Shoulder and elbow of a robot arm are joined by one straight link, and wires run through it. At each end a metal end piece offers a round spigot 30 mm long. Its first 8 mm, next to an 86 mm shoulder, measures 81.08 mm in diameter; the rest measures 80.9 mm. The two shoulders stand 278 mm apart. The link sees up to 195 Nm in bending or twist when a brake slips. For accuracy, a 49 N load hung 700 mm beyond its middle may sink by no more than 0.2 mm through its bending. Every gram counts at the shoulder motor. 3,000 a year.

Stiffness for little weight calls for a thin tube of large diameter. I turn it from 90 mm extruded 6061 tube to 86 mm outside, flush with the shoulders, with an 80 mm bore. It weighs about 0.57 kg.

The second moment of area is 674,500 mm⁴, so the 49 N load sinks about 0.15 mm. Stress hardly matters: at the thinner ends 195 Nm / 13,300 mm³ gives 15 MPa.

Each end is bored to 81 mm for 31 mm, which leaves 1 mm beyond the spigot, so the tube meets the shoulder first. The 8 mm land is 0.08 mm larger than the bore. Warming the tube by 100 °C opens it by 0.19 mm, enough to slip over, and it shrinks tight and central. Along the rest, a gap of 0.05 mm all round holds adhesive. Chamfers of 0.5 mm lead the spigots in.

The part in build123d (millimetres):

```python
"""Upper tube."""

from build123d import *

UPPER_ARM = 425
WRIST_STEP = 94.65
SHOULDER_STEP = 136
DIAGONALS = (45, 135, 225, 315)
SEAL_TRACK_UNDER = 0.04
PITCH = {2: 0.4, 2.5: 0.45, 3: 0.5, 4: 0.7, 5: 0.8, 6: 1, 8: 1.25}


class Large:
    name = "Large"
    r, port, step = 58, 67, SHOULDER_STEP  # barrel, end of the side port, distance to the next joint's centre
    crotch, seam, rim = 1.5, 60, 34  # blend at the crotch, edge of the seam rings, middle of the lid seat
    crown, crown_x, lid_edge, bead, bead_proud = 68, 25, 11, 4, 2.8
    gasket = (58.7, 55.2)  # radii of its edges: it lies just inside the lid's skirt, with 2.5 or more of its width on the seat
    lip, lip_r, spanner_gap = 6, 55.5, 4
    screw, coupling_r, coupling_at, coupling_length, twist = 4, 50, (30, 60, 90, 120, 150), 14, 11
    post_r, posts, tall_posts, ribs, lobe = 50, DIAGONALS, (45, 315), (35, 145, 215, 325), (67, 90, 112, 130)
    bore_r, port_bore_r, shoulder, web, sleeve, plate_r = 54.8, 54.7, -34, -27.5, 8, 54
    gear_size, gear_r, gear_length, gear_screws, gear_screw_r, gear_screw_length = 25, 55, 24, 12, 51, 30
    hat_r, hat_t, flex_r, race_r, ring_r, ring_t, ring_screw_r, ring_screw_length, sunk = 44.5, 3, 31.5, 44, 42.5, 9.5, 38.5, 20, 4.2
    hat_seal, ring_seal, cord, gland_w = 92, 68, 1.5, 2  # O-rings under the two splines
    bearing, bearing_r, bearing_w, journal_r, seal_r, seal_w, hub_r = 6805, 18.5, 7, 12.5, 16, 4, 21
    stator_r, rotor_r, stack, end_turns, rotor_seat_r = 42.5, 24.5, (-17, 1), 5, 14
    cam_top, cam_seat_r, hub_seat_r, tube_r, tube_wall, tube_end_r, tube_seal_r = -50, 11, 10, 7, 1.5, 6.5, 10
    waves, wave_strip, wave_w, snap_groove_r = 4, 0.5, 2, 12.1  # 70 N of bearing preload; snap ring WR 25
    pin_r, star_hub_r, brake_seat_r, disc_r, magnet_r, wire_way_r = 32, 16, 11, 25, 9.5, 4.5
    clip_groove_r, clip_t, clip_back, clip_lug = 10.5, 1.2, 2.8, 4.2  # DIN 471
    cones, cone_d, cone_bore, cone_t, cone_rise = 3, 34.6, 22.4, 0.5, 0.7  # nested disc springs, 350 N on two faces: the brake holds 195 Nm at the joint
    flat_x = 46  # the edge of board and end plate that the wires pass
    plugs = {"J1": (40, 1), "J2": (40, -14), "J3": (40, 15.5), "J4": (40, -24), "J5": (31.5, -17), "J9": (31, -7)}
    head_plug, sensor_plug = (3, -41), (-35, 16.5)
    arch, centre_tails, port_tails, motor_lead, head_lead, sensor_lead = 45, (53, 52), (56, 50), 80, 35, 21  # height and free lengths of the wires under the lid
    coil_r, coil_x, coiled_run = (22, 14), (56, 51), 310  # the spiral of wire in the side port, from its outer to its inner end
    motor, power_wire, motor_wire, motor_amps = "85x28, 48 V, 0.135 Nm/A, 11 A, 15 A peak", "AWG18 PTFE flex", "AWG16 PTFE", 11
    rated, peak = 112, 150  # at 11 A and 15 A, both with a quarter lost in the gear
    grams = {"wave generator": 215, "flexspline": 105, "circular spline": 175, "roller outer ring": 500, "roller inner ring": 400, "stator": 560, "rotor": 175}


class Small:
    name = "Small"
    r, port, step = 37.5, 45, WRIST_STEP
    crotch, seam, rim = 3.5, 42, 24
    crown, crown_x, lid_edge, bead, bead_proud = 56, 0, 9, 3.5, 2.2
    gasket = (37.8, 34.6)
    lip, lip_r, spanner_gap = 5.5, 35.5, 3.15
    screw, coupling_r, coupling_at, coupling_length, twist = 3, 31, (42, 74, 106, 138), 12, 13
    post_r, posts, tall_posts, ribs, lobe = 30, (60, 180, 300), (), DIAGONALS, (82, 112)
    bore_r, port_bore_r, shoulder, web, sleeve, plate_r = 34.9, 34.5, -24, -18.5, 4.5, 34
    gear_size, gear_r, gear_length, gear_screws, gear_screw_r, gear_screw_length = 14, 35, 15, 8, 32, 20
    hat_r, hat_t, flex_r, race_r, ring_r, ring_t, ring_screw_r, ring_screw_length, sunk = 27.2, 2.5, 17.8, 27, 25, 6, 22, 16, 3.2
    hat_seal, ring_seal, cord, gland_w = 57, 37, 1, 1.5
    bearing, bearing_r, bearing_w, journal_r, seal_r, seal_w, hub_r = 6802, 12, 5, 7.5, 10.5, 3, 14.5
    stator_r, rotor_r, stack, end_turns, rotor_seat_r = 25, 14, (-14.5, -0.5), 3, 8.5
    cam_top, cam_seat_r, hub_seat_r, tube_r, tube_wall, tube_end_r, tube_seal_r = -35, 6.5, 5.5, 4, 1, 3.75, 6
    waves, wave_strip, wave_w, snap_groove_r = 3, 0.3, 1.5, 7.2  # 20 N of bearing preload; snap ring WR 15
    pin_r, star_hub_r, brake_seat_r, disc_r, magnet_r, wire_way_r = 22, 11, 6, 15, 5.25, 2.5
    clip_groove_r, clip_t, clip_back, clip_lug = 5.75, 1, 1.8, 3.3  # DIN 471
    cones, cone_d, cone_bore, cone_t, cone_rise = 2, 21.8, 12.3, 0.35, 0.4  # nested disc springs, 95 N on two faces: the brake holds 33 Nm at the joint
    flat_x = 27
    plugs = {"J1": (20.5, 4), "J2": (20.5, -5), "J3": (20.5, 15), "J4": (20.5, -13), "J5": (20.5, -20)}
    head_plug, sensor_plug = (7.5, -26), (-25.5, 12)
    arch, centre_tails, port_tails, motor_lead, head_lead, sensor_lead = 40, (30, 40), (44, 36), 72, 34, 14
    coil_r, coil_x, coiled_run = (15, 11), (35, 31), 230
    motor, power_wire, motor_wire, motor_amps = "50x20, 48 V, 0.09 Nm/A, 2.1 A, 4.2 A peak", "AWG20 PTFE flex", "AWG22 PTFE", 2.1
    rated, peak = 14, 28  # at 2.1 A and 4.2 A, both with a quarter lost in the gear
    grams = {"wave generator": 50, "flexspline": 30, "circular spline": 45, "roller outer ring": 150, "roller inner ring": 130, "stator": 185, "rotor": 42}


GREASE_D = 3
PLATE_THICK = 5
BEARING_TOP = 2.3
BRAKE_SHOULDER = 5.3
FRICTION_T = 1.2
SUPPORT_T = 1.2
WASHER_T = 0.5
STAR_T = 1.5
CONE_PRESSED = 0.75
WAVE_LEFT = 0.3
STAR_Z = BRAKE_SHOULDER + FRICTION_T
CONE_Z = STAR_Z + STAR_T + FRICTION_T
SENSOR_OUT = 8.5
CUP_WALL = 1.25
for j in (Large, Small):
    j.out = j.step - j.port  # to the end of the neighbour's port
    j.end = j.spanner_gap - j.out  # the housing's open end
    j.ring_face = 2 - j.out
    j.flange_face = -j.out - j.lip
    j.front = j.web - j.bearing_w  # the front bearing floats in an H7 seat, on its wave washer
    j.wave_gap = j.wave_strip + WAVE_LEFT
    j.front_floor = j.front - j.wave_gap
    j.support_z = CONE_Z + j.cones * j.cone_t + (1 - CONE_PRESSED) * j.cone_rise
    j.clip_z = j.support_z + SUPPORT_T
    j.track_r = j.journal_r - SEAL_TRACK_UNDER
    j.sensor_r = j.magnet_r + SENSOR_OUT
    j.seal = j.front_floor - j.seal_w - 0.5
    j.hub_end = j.seal - 2
    j.top = j.sleeve + PLATE_THICK
    j.rear = j.top + BEARING_TOP - j.bearing_w  # seat of the rear bearing on the shaft
    j.room_r = j.plate_r + 0.7
    j.shaft_start = j.ring_face + 4.5
    j.plate_screw_length = 2 * j.screw + 4
    j.cam_flat = j.cam_seat_r - 0.7
    j.cup_r = j.tube_end_r + CUP_WALL
    j.coupling = [side * a for side in (1, -1) for a in j.coupling_at]
    j.gear_at = [(k + 0.5) * 360 / j.gear_screws for k in range(j.gear_screws)]
    j.pockets = [a for a in range(0, 360, 360 // j.gear_screws) if a not in (60, 300)]  # the flutes take those places
    j.coupling_depth = j.coupling_length - WASHER_T - j.lip + 1.6 * PITCH[j.screw]
    j.grease_r = j.ring_seal / 2 - GREASE_D
TUBE_D = 86
TUBE_FOOT = 6.5
TUBE_BORE = 80
TUBE_SEAT = 81
SEAT_LENGTH = 30
TUBE_LENGTH = UPPER_ARM - 2 * (Large.port + TUBE_FOOT)


def outline(points, corner=chamfer, plane=Plane.XZ):
    """A closed sketch; a point's third number is the size of its chamfer or fillet."""
    with BuildSketch(plane) as section:
        Polygon(*[p[:2] for p in points], align=None)
        for u, v, size, kind, *_ in ((*p, corner) for p in points if len(p) > 2):
            kind(section.vertices().sort_by_distance((u, v, 0))[0], size)
    return section.sketch


def tube_profile(d, bore, seat, length):
    """A tube with a bored seat in each end."""
    deep = SEAT_LENGTH + 1
    return [(seat / 2, 0, 0.5), (d / 2, 0, 0.3), (d / 2, length, 0.3), (seat / 2, length, 0.5), (seat / 2, length - deep), (bore / 2, length - deep), (bore / 2, deep), (seat / 2, deep)]


points = tube_profile(TUBE_D, TUBE_BORE, TUBE_SEAT, TUBE_LENGTH)
corner = chamfer

with BuildPart() as body:
    revolve(outline(points, corner), Axis.Z)

result = body.part
```
